- Forms the lower half of the reflecting inner wall of an integrating sphere, which collects the light of an LED die under test.
- All sizes are from the sphere's centre.
- The wall must be white and scatter light evenly from 360 to 830 nm. Its inside radius is 50.8 mm, to continue the upper half, which meets it at mid-height.
- It sits in an aluminium bowl of 55 mm inside radius with a 58 mm opening at the bottom, and is put in from above.
- The die lies on the axis, 57.5 mm below the centre. Its light must enter unobstructed over a cone of at least 112°.
- Needle clamps under the opening reach up to 48.8 mm below the centre and must not be touched.
- Temperature 20 to 26 °C; no load but its own weight.
- 120 a year.

Sintered PTFE is itself the white, scattering surface, so there is no coating to chip or yellow. The part is round about one axis and only 120 a year are needed, so it is turned: first the dome, then the inside, held in jaws cut to the dome.

- **Wall:** 50.8 mm inside and 54.7 mm outside radius, 3.9 mm thick, with a gap of 0.3 mm to the bowl at 20 °C. PTFE passes a crystal change near 20 °C, and from 20 to 26 °C its radius grows by about 55 x (5 K x 0.00079 + 1 K x 0.00016) = 0.23 mm, so with a gap of only 0.05 mm the liner would bind in the bowl by nearly 0.2 mm; this one still leaves 0.07 mm. The liner sits up to 0.35 mm lower for it, still 0.9 mm above the needle clamps. The upper half rests on it and comes down with it, so the seam stays shut. That half needs the same outside radius of 54.7 mm, which is asked of its designer.
- **Flat underside:** the dome is cut off 47.5 mm below the centre, at least 0.9 mm above the needle clamps.
- **Port, 42 mm:** the flat cut leaves its edge only 1.2 mm high. The edge's top is at most 11.2 mm above the die, so the port passes at least 2 x atan(21 / 11.2) = 124°. The required 112° cone clears it by 4 mm all round. The port takes only about 4.5% of the sphere's surface, so little light is lost back through it.

CAD program (build123d, mm):

```python
"""Lower sphere liner."""

from build123d import *

SPHERE_R, LINER_R, SHELL_R, SPHERE_Z, PORT_D, PORT_Z = 50.8, 55, 58, 58, 42, 10.5
SPHERE_FLANGE_D = 140
SPHERE_FLANGE_T = 5
CUT = Mode.SUBTRACT


def about(size, middle=0):
    return middle - size / 2, middle + size / 2


def block(xs, ys, zs, mode=Mode.ADD, r=0, along=Axis.Z):
    """A block between three pairs of planes; r rounds the edges along one axis."""
    (x0, x1), (y0, y1), (z0, z1) = sorted(xs), sorted(ys), sorted(zs)
    box = Solid.make_box(x1 - x0, y1 - y0, z1 - z0, Plane((x0, y0, z0)))
    add(box.fillet(r, box.edges().filter_by(along)) if r else box, mode=mode)


def disc(d, z0, z1, mode=Mode.ADD, at=((0, 0),)):
    """Upright cylinders between two heights."""
    add([Solid.make_cylinder(d / 2, abs(z1 - z0), Plane((p[0], p[1], min(z0, z1)))) for p in at], mode=mode)


def half_shell(inner, outer, side):
    Sphere(outer)
    block(about(200), about(200), (0, -side * 100), CUT)
    if outer == SHELL_R:
        disc(SPHERE_FLANGE_D, 0, side * SPHERE_FLANGE_T)
    Sphere(inner, mode=CUT)


with BuildPart() as piece:
    half_shell(SPHERE_R, LINER_R - 0.3, -1)  # the PTFE's radius grows by 0.23 from 20 to 26 degrees
    block(about(200), about(200), (-100, PORT_Z - SPHERE_Z), CUT)
    disc(PORT_D, -100, 0, CUT)

result = piece.part
```
